The stern of an underwater vehicle needs a streamlined end that also holds an upright thruster duct. One a year. Datum: its front face, on the hull axis.

- Duct: pipe 114.3 mm outside, upright, 85 mm aft, from 110 mm above to 116 mm below the axis. A cable plug reaches it from the front through a 20 mm way, 50 mm up.
- Two frame rails, 20 mm square: inner faces 92 mm from the middle, tops 80 mm down, ends 65 mm aft. Each has M5 screws at 20 and 50 mm.
- Sensor deck on the front face: M4 at 28 mm to each side, 16 mm up.
- Arched cover over the first 22 mm, at 109.55 mm radius: M4 at 12 mm, 30 degrees to each side of the top.
- The thruster pushes with 11 N either way.
- It must trap neither air nor loose water, and weigh little in water.
- Room: 300 mm aft.

The loads are small and the shape is complicated, and one piece a year can't pay for a mould. I print it in PA12, which is close to water in density.

The outside starts as wide as the hull, 219.1 mm, and narrows to a 10 mm stem over 225 mm. The skin is 3 mm and the front wall 4 mm. The hollow is filled with closed-cell foam through a 22 mm hole in the front, so no air or water moves about inside. The duct is bonded in first. The cable way is only a hole in the front wall, so a greased 20 mm bar goes through it and into the duct's cable hole while the foam rises, and is then drawn out to leave the way open for the plug.

The duct hole is 114.7 mm, 0.4 mm over the pipe, for bonding. Rebates take the rails, with 1 mm to spare at their ends. Inboard of each, a 15 mm thick block holds two threaded inserts. Four round bosses hold the M4 inserts for deck and cover. All these threads are metal, because printed ones would wear each time the stern is opened.

The part in FreeCAD (millimetres):

```python
"""Tail fairing."""

import math

import FreeCAD as App
import Part
from FreeCAD import Vector

AFT = (0, 1, 0)
SIDES = (1, -1)


def radial(angle, r, z):
    """A point on a cylinder about Z, at an angle from +Y, and the way inward."""
    s, c = math.sin(math.radians(angle)), math.cos(math.radians(angle))
    return (r * s, r * c, z), (-s, -c, 0)


HULL_OD = 219.1
HULL_L = 700
HULL_R, HULL_END = HULL_OD / 2, HULL_L / 2
CAP_SCREW_IN = 9
RAIL = 20
RAIL_X = 102
RAIL_H = -90
RAIL_TO = 700
RAIL_IN = RAIL_X - RAIL / 2
RAIL_TOP = RAIL_H + RAIL / 2
FAIRING_WALL = 3
ROOT_WALL = 4
TAIL_Y = 635
TAIL_ROWS = [(0, HULL_R, -115, HULL_R, 2, 5), (36, HULL_R, -115, HULL_R, 2, 5), (85, 108, -115, 109, 2.9, 5), (135, 98, -114, 107, 3.3, 5),
             (180, 62, -110, 101, 3.4, 5), (215, 19, -104, 93, 3.5, 5), (225, 5, -98, 87, 3.5, 5)]
TAIL_SCREW_Y, TAIL_BLOCK = (655, 685), (77, -76)
DUCT_OD = 114.3
DUCT_SEAT = DUCT_OD + 0.4  # the printed hole is dressed to its pipe before bonding
STERN_DUCT_Y = 720
LIFT_LEAD_H = 50
PLUG_WAY = 20
COVER_SCREW_ANGLE = 30
COVER_SCREW_Y = (HULL_END - CAP_SCREW_IN, TAIL_Y + 12)
DECK_SCREW_X = 28
DECK_SCREW_H = 16


def rod(d, z0, z1, at=(0, 0)):
    """A cylinder along Z."""
    return Part.makeCylinder(d / 2, abs(z1 - z0), Vector(at[0], at[1], min(z0, z1)))


def peg(d, length, at, along):
    """A cylinder from a point along a direction."""
    return Part.makeCylinder(d / 2, length, Vector(*at), Vector(*along))


def block(x, y, z0, z1, at=(0, 0)):
    return Part.makeBox(x, y, abs(z1 - z0), Vector(at[0] - x / 2, at[1] - y / 2, min(z0, z1)))


def spline(points, start, end):
    """A cubic spline through points at unit steps, with the given end derivatives."""
    last = len(points) - 1
    slopes = [start] + [Vector() for _ in range(last - 1)] + [end]
    for _ in range(40):  # each round cuts the error at least fourfold
        for i in range(1, last):
            slopes[i] = ((points[i + 1] - points[i - 1]) * 3 - slopes[i - 1] - slopes[i + 1]) * 0.25
    poles = [points[0], points[0] + start * (1 / 3)]
    for i in range(1, last):
        poles.append(points[i] * 2 - points[i + 1] + (slopes[i] * 2 + slopes[i + 1]) * (1 / 3))
    poles += [points[-1] - end * (1 / 3), points[-1]]
    curve = Part.BSplineCurve()
    curve.buildFromPolesMultsKnots(poles, [4] + [1] * (last - 1) + [4], [float(k) for k in range(last + 1)], False, 3)
    return curve.toShape()


def station(y, half, bottom, top, full_above, full_below):
    """A fairing's outline across Y: two half superellipses."""
    edges = []
    for high, power in ((top, full_above), (bottom, full_below)):
        turns = [k * math.pi / 600 for k in range(601)]
        fine = [Vector(half * math.copysign(abs(math.cos(t)) ** (2 / power), math.cos(t)), y, high * abs(math.sin(t)) ** (2 / power) * (0 < k < 600)) for k, t in enumerate(turns)]
        run = [0]
        for a, b in zip(fine, fine[1:]):
            run.append(run[-1] + math.hypot((b.x - a.x) / half, (b.z - a.z) / high))
        points, i = [fine[0]], 0
        for k in range(1, 16):
            s = run[-1] * k / 16
            while run[i + 1] <= s:
                i += 1
            points.append(fine[i] + (fine[i + 1] - fine[i]) * ((s - run[i]) / (run[i + 1] - run[i])))
        points.append(fine[-1])
        start, end = [Vector(0, 0, way * high * run[-1] / 16) for way in SIDES]
        edges.append(spline(points, start, end))
    return Part.Wire(edges)


def even(rows, count=44):
    """Rows at even steps, on curves that pass through the given ones without overshoot."""
    steps = [math.hypot(b[0] - a[0], b[1] - a[1]) for a, b in zip(rows, rows[1:])]
    rates = [[(v - u) / h for u, v in zip(a, b)] for a, b, h in zip(rows, rows[1:], steps)]
    slopes = [rates[0], *([2 * p * q / (p + q) if p * q > 0 else 0 for p, q in zip(a, b)] for a, b in zip(rates, rates[1:])), rates[-1]]
    out = []
    for i in range(count):
        s, k = i * sum(steps) / (count - 1), 0
        while k < len(steps) - 1 and s > steps[k]:
            s, k = s - steps[k], k + 1
        t, h = s / steps[k], steps[k]
        out.append([(1 + 2 * t) * (1 - t) ** 2 * a + t * (1 - t) ** 2 * h * p + t * t * (3 - 2 * t) * b + t * t * (t - 1) * h * q for a, b, p, q in zip(rows[k], rows[k + 1], slopes[k], slopes[k + 1])])
    return out


def skin(rows, wall=0.0, root=0.0):
    """A fairing's outer body along +Y; with a wall, the room inside it, which starts at root and ends short of the stem."""
    if wall:
        rows = rows[:-1]
        taper = [(rows[min(k + 1, len(rows) - 1)][1] - rows[max(k - 1, 0)][1]) / (rows[min(k + 1, len(rows) - 1)][0] - rows[max(k - 1, 0)][0]) for k in range(len(rows))]
        rows = [(max(y, root) if y else root, half - wall * math.hypot(1, t), bottom + wall, top - wall, *full) for (y, half, bottom, top, *full), t in zip(rows, taper)]
    return Part.makeLoft([station(*row) for row in even(rows)], True, False, False, 8)


def tail_inserts():
    """Where the tail fairing's inserts sit: mouth, way in and thread."""
    rails = [((s * RAIL_IN, y - TAIL_Y, RAIL_H), (-s, 0, 0), 5) for s in SIDES for y in TAIL_SCREW_Y]
    deck = [((s * DECK_SCREW_X, 0, DECK_SCREW_H), AFT, 4) for s in SIDES]
    cover = [((x, COVER_SCREW_Y[1] - TAIL_Y, h), (dx, 0, dh), 4) for (x, h, _), (dx, dh, _) in (radial(s * COVER_SCREW_ANGLE, HULL_R - 0.1, 0) for s in SIDES)]
    return rails + deck + cover


def tail_room(gap):
    """The hollow of the tail fairing, round its corner blocks and bosses."""
    room = skin(TAIL_ROWS, FAIRING_WALL + gap, ROOT_WALL + gap)
    for s in SIDES:
        room = room.cut(block(60 + 2 * gap, 2 * (RAIL_TO - TAIL_Y + 5 + gap), -130, TAIL_BLOCK[1] + gap, (s * (TAIL_BLOCK[0] + 30), 0)))
    for at, along, size in tail_inserts()[4:]:
        room = room.cut(peg(13 + 2 * gap, 12 + gap, at, along))
    return room.removeSplitter()


fairing = skin(TAIL_ROWS)
fairing = fairing.cut(tail_room(0))
for s in SIDES:  # rebates for the rails
    fairing = fairing.cut(block(40, 2 * (RAIL_TO - TAIL_Y + 1), -130, RAIL_TOP, (s * (RAIL_IN + 20), 0)))
fairing = fairing.cut(rod(DUCT_SEAT, -130, 130, (0, STERN_DUCT_Y - TAIL_Y)))
for at, along, size in tail_inserts():
    fairing = fairing.cut(peg(size + 1, 2 * size + 2.5, Vector(*at) - Vector(*along), along))
for d, h in ((PLUG_WAY, LIFT_LEAD_H), (22, -50)):  # cable way; pouring hole
    fairing = fairing.cut(peg(d, ROOT_WALL, (0, 0, h), AFT))

result = fairing.removeSplitter()
Part.show(result)
```
